- Rear door of a drone's battery box. Crews open it by hand, in gloves, at every battery change, and no loose piece may fall off.
- Datum: top of the box floor, at the door's middle.
- The side walls are 177 mm apart inside and 186 mm high.
- The 2 mm floor has two slots at 45 mm either side, each 30.6 mm wide and 2.5 mm front to back.
- Two posts, 83.5 mm either side, have M4 threads facing the door 150 mm up.
- Two packs of 6.2 kg stand 5.5 mm inside. They bear on two foam pads glued to the door, each 140 × 22 × 6 mm, centred 19 and 142 mm up.
- Worst load: 122 N outward, with the drone hanging tail down.
- The packs want some air.
- Quantity: 100 a year.

What opens at every battery change should need neither tools nor hinges. The door stands on two tabs, 30 mm wide and 5 mm long, that drop into the floor's slots. Two thumb screws near the top hold it to the posts.

It is 1.5 mm 6061 sheet, cut by laser with the tabs in one outline. At 176.6 mm wide it has 0.2 mm of play on each side. The two screw holes are tapped M4, so a screw with a waisted shank, once through the thread, turns freely and can't drop out.

The packs push only on the pads. The lower pad lies just above the tabs and the upper one 8 mm below the screws, so each half of the 122 N has a support near its own height. At that load the strip behind the upper pad bulges about 5 mm between the screws, with 91 MPa, and springs back. Between the pads there is room for an opening of 124 × 76 mm, and above them for a 124 × 14 mm slot; both let air in.

CAD program (CadQuery, mm):

```python
"""Box door, lying flat: y is the height above the ground, with the top of the box floor at y = 526, and z runs into the box."""

import cadquery as cq

BOX_W = 180
BOX_Z = 526
BOX_TOP = 712
PANEL_T = 1.5
BOX_POST = 10
END_SCREW_Z = (40, 150)
POST_Y = BOX_W / 2 - PANEL_T - BOX_POST / 2
DOOR_TABS = (-45, 45)
TAB_W = 30
TAB_L = 5
PAD_Z = (545, 668)


def end_panel():
    pad = (
        cq.Workplane("XY")
        .pushPoints([(0, sum(PAD_Z) / 2)])
        .rect(124, 76)
        .extrude(PANEL_T)
        .edges("|Z")
        .fillet(10)
    )
    return (
        cq.Workplane("XY")
        .pushPoints([(0, (BOX_Z + BOX_TOP) / 2)])
        .rect(BOX_W - 2 * PANEL_T - 0.4, BOX_TOP - BOX_Z)
        .extrude(PANEL_T)
        .edges("|Z")
        .fillet(2)
        .cut(pad)
        .pushPoints([(0, 695)])
        .slot2D(124, 14)
        .cutBlind(PANEL_T)
    )


DOOR_SCREWS = [(y, BOX_Z + END_SCREW_Z[1]) for y in (-POST_Y, POST_Y)]

tabs = (
    cq.Workplane("XY")
    .pushPoints([(y, BOX_Z) for y in DOOR_TABS])
    .rect(TAB_W, 2 * TAB_L)
    .extrude(PANEL_T)
    .edges("|Z")
    .fillet(3)
)

door = (
    end_panel()
    .union(tabs)
    .pushPoints(DOOR_SCREWS)
    .circle(2)
    .cutBlind(PANEL_T)
)

result = door
```
